This hollow link joins a robot's roll axis to its bend axis, which cross at the datum. The roll axis runs forward and the bend axis to the left.

- Rear, 275 mm behind: a reducer face with a 100 mm pilot 5 mm high and twelve M10 threads on a 156 mm circle. A bearing cartridge, 70 mm in diameter with an 80 mm flange, sits inside.
- Right, 72 mm out: a reducer with a 210 mm flange, a 136 mm spigot 8 mm long and sixteen M8 screws on a 186 mm circle.
- Left: a roller bearing of 60 mm bore, 90 to 108 mm out, and behind it an oil seal's sleeve of the same bore, from 74 mm. Within them a cross shaft runs in two bearings 40 mm outside, between 52 and 107 mm.
- Mitre gears up to 88 mm across go in from the right and run in oil.
- Peak loads: 4.55 kN m about the roll axis, 18 kN on the roller bearing.
- 1,500 a year.

Three bearing places and an oil room in one rigid piece call for a cored casting. I choose ductile iron for the shock loads on the hub. One T-shaped core forms the whole room, and its side opening, 128 mm across, admits the gears.

The neck is 104 mm outside with a 12 mm wall. Peak roll torque gives 32 MPa in it. The rear flange is 30 mm thick, and its 13 mm deep recess takes both the reducer's pilot and the cartridge's flange.

On the left the hub is 60 mm outside and 40 mm inside. The roller load acts 25 mm from its foot: 18 kN × 25 mm / 17,000 mm³ = 26 MPa. Circlip grooves inside and outside hold the bearings, so the hub needs no cover screws.

Everything is milled from the rear, right and left. A plug in the neck shows the oil level.

CAD program (build123d, mm):

```python
"""Wrist body."""

import math
from collections import namedtuple
from functools import cache
from build123d import *

X, Y, Z = Vector(1, 0, 0), Vector(0, 1, 0), Vector(0, 0, 1)
ORIGIN = Vector(0, 0, 0)
FOREARM_L = 1280  # elbow to wrist centre
STOCK = 4  # on the machined faces of castings
LEAD = 0.8  # lead-in chamfer of seats
SNUG = 0.012  # interference of the roller bearing on the hub, k5
PITCH = {3: 0.5, 4: 0.7, 5: 0.8, 6: 1, 8: 1.25, 10: 1.5, 12: 1.75, 16: 2, 20: 2.5, 24: 3}
CLEAR = {3: 3.4, 4: 4.5, 5: 5.5, 6: 6.6, 8: 9, 10: 11, 12: 13.5, 16: 17.5, 20: 24}
BORE_CLIP = (1.75, 42.5, 3.9)
HUB_CLIP = (2, 57, 5.8)
Holes = namedtuple("Holes", "points way d depth kind pitch", defaults=("drilled", None))
Seat = namedtuple("Seat", "at way d high bore fit", defaults=(0, False))
Flat = namedtuple("Flat", "at way along long wide high", defaults=(2 * STOCK,))
Slot = namedtuple("Slot", "at way along d depth")
SLOT_FLOAT = 1


def plan(z):
    return Plane.XY.offset(z)


def facing(at, way):
    """The plane through at that looks along way; its own x is up, or forward if it lies level."""
    return Plane(at, x_dir=X if abs(way.Z) > 0.9 else Z - way * way.Z, z_dir=way)


def ring(at, way, r, angles, first=0):
    """Points on a circle: so many at even steps, or at the given angles."""
    angles = [360 * k / angles for k in range(angles)] if isinstance(angles, int) else angles
    return [facing(at, way).from_local_coords(Vector(r, 0, 0).rotate(Axis.Z, first + a)) for a in angles]


def outline(points, plane):
    """A closed outline through (u, v) or (u, v, corner radius)."""
    with BuildSketch(plane, mode=Mode.PRIVATE) as sketch:
        Polygon(*[p[:2] for p in points], align=None)
        for u, v, *radius in points:
            if radius:
                fillet(sketch.vertices().sort_by_distance((u, v, 0))[0], radius[0])
    return sketch.sketch


def belt(circles, plane, inset=0):
    """The outline of a belt laid anticlockwise round circles (u, v, radius); a negative radius is a hollow."""
    circles = [(Vector(u, v), r - inset) for u, v, r in circles]
    pairs = list(zip(circles, circles[1:] + circles[:1]))
    leaves = [math.atan2((b - a).Y, (b - a).X) - math.acos((p - q) / (b - a).length) for (a, p), (b, q) in pairs]
    with BuildSketch(plane, mode=Mode.PRIVATE) as sketch:
        with BuildLine():
            for k, ((a, p), (b, q)) in enumerate(pairs):
                wrap = (leaves[k] - leaves[k - 1]) % math.copysign(math.tau, p)
                ways = [Vector(math.cos(t), math.sin(t)) for t in (leaves[k - 1], leaves[k - 1] + wrap / 2, leaves[k])]
                ThreePointArc(*[a + w * p for w in ways])
                Line(a + ways[2] * p, b + ways[2] * q)
        make_face()
    return sketch.sketch


def turned(profile, at=ORIGIN, way=Z, mode=Mode.ADD):
    """Revolves (radius, height) about way through at."""
    across = facing(at, way).x_dir
    return revolve(outline(profile, Plane(at, x_dir=across, z_dir=across.cross(way))), Axis(at, way), mode=mode)


def slab(circles, view, start, end, mode=Mode.ADD):
    return extrude(belt(circles, view(start)), abs(end - start), dir=(view(end).origin - view(start).origin).normalized(), mode=mode)


def brick(x0, x1, y0, y1, z0, z1, mode=Mode.ADD):
    with Locations(((x0 + x1) / 2, (y0 + y1) / 2, (z0 + z1) / 2)):
        return Box(abs(x1 - x0), abs(y1 - y0), abs(z1 - z0), mode=mode)


def core_hole(holes):
    """Diameter and full depth of the hole that is drilled for a tap."""
    pitch = holes.pitch or PITCH[holes.d]
    return round(holes.d - pitch + 0.01, 1), holes.depth + 2 * pitch


def cutters(cut):
    """What a flat, a slot, a seat or a set of holes takes away."""
    with BuildPart(mode=Mode.PRIVATE) as tool:
        if isinstance(cut, Flat):
            brick(-cut.long / 2, cut.long / 2, -cut.wide / 2, cut.wide / 2, 0, cut.high)
            planes = [Plane(cut.at, x_dir=cut.along, z_dir=cut.way)]
        elif isinstance(cut, Slot):
            slab([(s * SLOT_FLOAT, 0, cut.d / 2) for s in (-1, 1)], plan, 0, -cut.depth)
            planes = [Plane(cut.at, x_dir=cut.along, z_dir=cut.way)]
        elif isinstance(cut, Seat):
            r, h = cut.d / 2, cut.high
            turned([(0, 0), (r, 0), *([(r, h - LEAD), (r + 2 * LEAD, h + LEAD), (0, h + LEAD)] if cut.fit else [(r, h), (0, h)])])
            planes = [facing(cut.at, cut.way)]
        else:
            end = [(0, -cut.depth)]
            if cut.kind == "tapped":
                d, deep = core_hole(cut)
                end = [(d / 2, -cut.depth), (d / 2, -deep), (0, -deep - d / 2 * math.tan(math.radians(20)))]
            turned([(0, 0), (cut.d / 2, 0), (cut.d / 2, -cut.depth), *end])
            planes = [facing(p, cut.way) for p in cut.points]
    return [plane.location * tool.part.solid() for plane in planes]


def machine(*cuts):
    """Takes flats, slots and seats, then holes, off the piece being built. A dictionary holds the cuts by set-up."""
    cuts = [c for cut in cuts for c in (sum(cut.values(), []) if isinstance(cut, dict) else [cut])]
    faces = [[cut] for cut in cuts if isinstance(cut, (Flat, Slot)) or isinstance(cut, Seat) and cut.bore]
    spots = [cut for cut in cuts if isinstance(cut, Seat) and not cut.bore]
    for group in filter(None, [*faces, spots, [cut for cut in cuts if isinstance(cut, Holes)]]):
        add([tool for cut in group for tool in cutters(cut)], mode=Mode.SUBTRACT)


def spot_faces(holes, d, high=STOCK):
    return [Seat(p, holes.way, d, high) for p in holes.points]


Reducer = namedtuple("Reducer", "ratio flange_d flange_t body_d long spigot_d spigot_l back pilot_d bore case_screw case_r case_count out_screw out_rings")
J4_RV = Reducer(81, 234, 42, 184, 55, 170, 25, 8, 100, 60, 8, 104, 16, 10, ((78, 12, 15),))
J5_RV = Reducer(86, 210, 30, 164, 50, 136, 8, 6, 80, 40, 8, 93, 16, 10, ((68, 12, 15),))
PILOT_H = 5  # of the pilot on a carrier
OUT_THREAD = 24  # depth of a carrier's threads


def case_holes(rv, at, way):
    return Holes(ring(at, way, rv.case_r, rv.case_count, 180 / rv.case_count), way, rv.case_screw, 2 * rv.case_screw, "tapped")


def out_holes(rv, at, way):
    return Holes([p for circle in rv.out_rings for p in ring(at, way, *circle)], way, rv.out_screw, OUT_THREAD, "tapped")


def pilot_seat(rv, face, way, bore=0, deep=PILOT_H + 1):
    """The recess for a carrier's pilot, in a face that looks along way."""
    return Seat(face - way * deep, way, rv.pilot_d, deep, bore, True)


FOREARM_END = 950
J4_OUT_X, WRIST_FLANGE_T = FOREARM_END + J4_RV.long - FOREARM_L, 30
NECK_R, KNUCKLE_R, WRIST_FLANGE_R = 52, 74, 102
J5_CASE_Y, HUB_Y, HUB_D = -72, 77, 60 + SNUG
HUB_SEAL = (70, 85, 8)
HUB_CLIP_Y = 108
CROSS_BEARING_Y, CROSS_SPAN, HUB_END = 52, 43, 113
CARTRIDGE_D, CARTRIDGE_SEAT = 70, 13
J5_CASE_HOLES = case_holes(J5_RV, Y * J5_CASE_Y, -Y)
WRIST_SCREW_FACE = [(67, 0), (WRIST_FLANGE_R + 5, 0), (WRIST_FLANGE_R + 5, 8), (67, 8)]
NECK_PLUG = Holes([Vector(-170, 2 - NECK_R, 0)], -Y, 12, 14, "tapped through", 1.5)  # oil level of the mitre gears
WRIST_CUTS = {
    "rear": [Seat(X * J4_OUT_X, -X, 214, 2 * STOCK, 60), pilot_seat(J4_RV, X * J4_OUT_X, -X, 60, CARTRIDGE_SEAT), Seat(X * (J4_OUT_X + 52), -X, CARTRIDGE_D, 52 - CARTRIDGE_SEAT, 60, True),
             Holes(out_holes(J4_RV, X * J4_OUT_X, X).points, -X, CLEAR[10], WRIST_FLANGE_T)],
    "right": [Seat(Y * J5_CASE_Y, -Y, 220, 2 * STOCK, 126), Seat(Y * (J5_CASE_Y + 10), -Y, J5_RV.spigot_d, 10, 126, True), *spot_faces(NECK_PLUG, 22), J5_CASE_HOLES, NECK_PLUG],
    "left": [Seat(Y * HUB_END, Y, 80, 2 * STOCK, 30), Seat(Y * CROSS_BEARING_Y, Y, 40, HUB_END - CROSS_BEARING_Y, 30, True)]}
CLIP_Y = CROSS_BEARING_Y + CROSS_SPAN + 12
CLIP_GROOVE = [(0, CLIP_Y), (BORE_CLIP[1] / 2, CLIP_Y), (BORE_CLIP[1] / 2, CLIP_Y + BORE_CLIP[0] + 0.1), (0, CLIP_Y + BORE_CLIP[0] + 0.1)]
HUB_FOOT_Y = HUB_Y - 3
HUB_OUTLINE = [(HUB_D / 2, HUB_FOOT_Y), (HUB_D / 2, HUB_END - LEAD), (HUB_D / 2 - LEAD, HUB_END)]


@cache
def wrist_body_skin():
    with BuildPart() as skin:
        face = J4_OUT_X + WRIST_FLANGE_T
        turned([(0, J4_OUT_X - 6), (WRIST_FLANGE_R, J4_OUT_X - 6), (WRIST_FLANGE_R, face + 2), (NECK_R, face + 8, 12), (NECK_R, -10), (0, -10)], ORIGIN, X)
        turned([(0, J5_CASE_Y - 6), (105, J5_CASE_Y - 6), (105, J5_CASE_Y + 22, 4), (KNUCKLE_R, J5_CASE_Y + 27, 4), (KNUCKLE_R, 64, 16), (37, 70, 3), (34, HUB_END + STOCK), (0, HUB_END + STOCK)], ORIGIN, Y)
    return skin.part


@cache
def wrist_body_room():
    with BuildPart() as room:
        turned([(0, J4_OUT_X - 50), (31, J4_OUT_X - 50), (31, J4_OUT_X + 42), (40, J4_OUT_X + 52), (40, 0), (0, 0)], ORIGIN, X)
        turned([(0, J5_CASE_Y - 50), (64, J5_CASE_Y - 50), (64, 48, 12), (16, 48), (16, HUB_END + 34), (0, HUB_END + 34)], ORIGIN, Y)
    return room.part


def sleeve(bore, d, z0, z1, lead=0):
    """The profile of a tube or bar, with a lead-in at both ends."""
    return [(bore / 2, z0), (d / 2 - lead, z0), *([(d / 2, z0 + lead), (d / 2, z1 - lead)] if lead else []), (d / 2 - lead, z1), (bore / 2, z1)]


with BuildPart() as body:
    add(wrist_body_skin())
    add(wrist_body_room(), mode=Mode.SUBTRACT)
    turned(WRIST_SCREW_FACE, X * (J4_OUT_X + WRIST_FLANGE_T), X, Mode.SUBTRACT)
    machine(WRIST_CUTS)
    turned([*HUB_OUTLINE, (50, HUB_END), (50, HUB_FOOT_Y)], ORIGIN, Y, Mode.SUBTRACT)
    turned(sleeve(HUB_CLIP[1], HUB_SEAL[0], 0, HUB_CLIP[0] + 0.15), Y * HUB_CLIP_Y, Y, Mode.SUBTRACT)
    turned(CLIP_GROOVE, ORIGIN, Y, Mode.SUBTRACT)

result = body.part
```
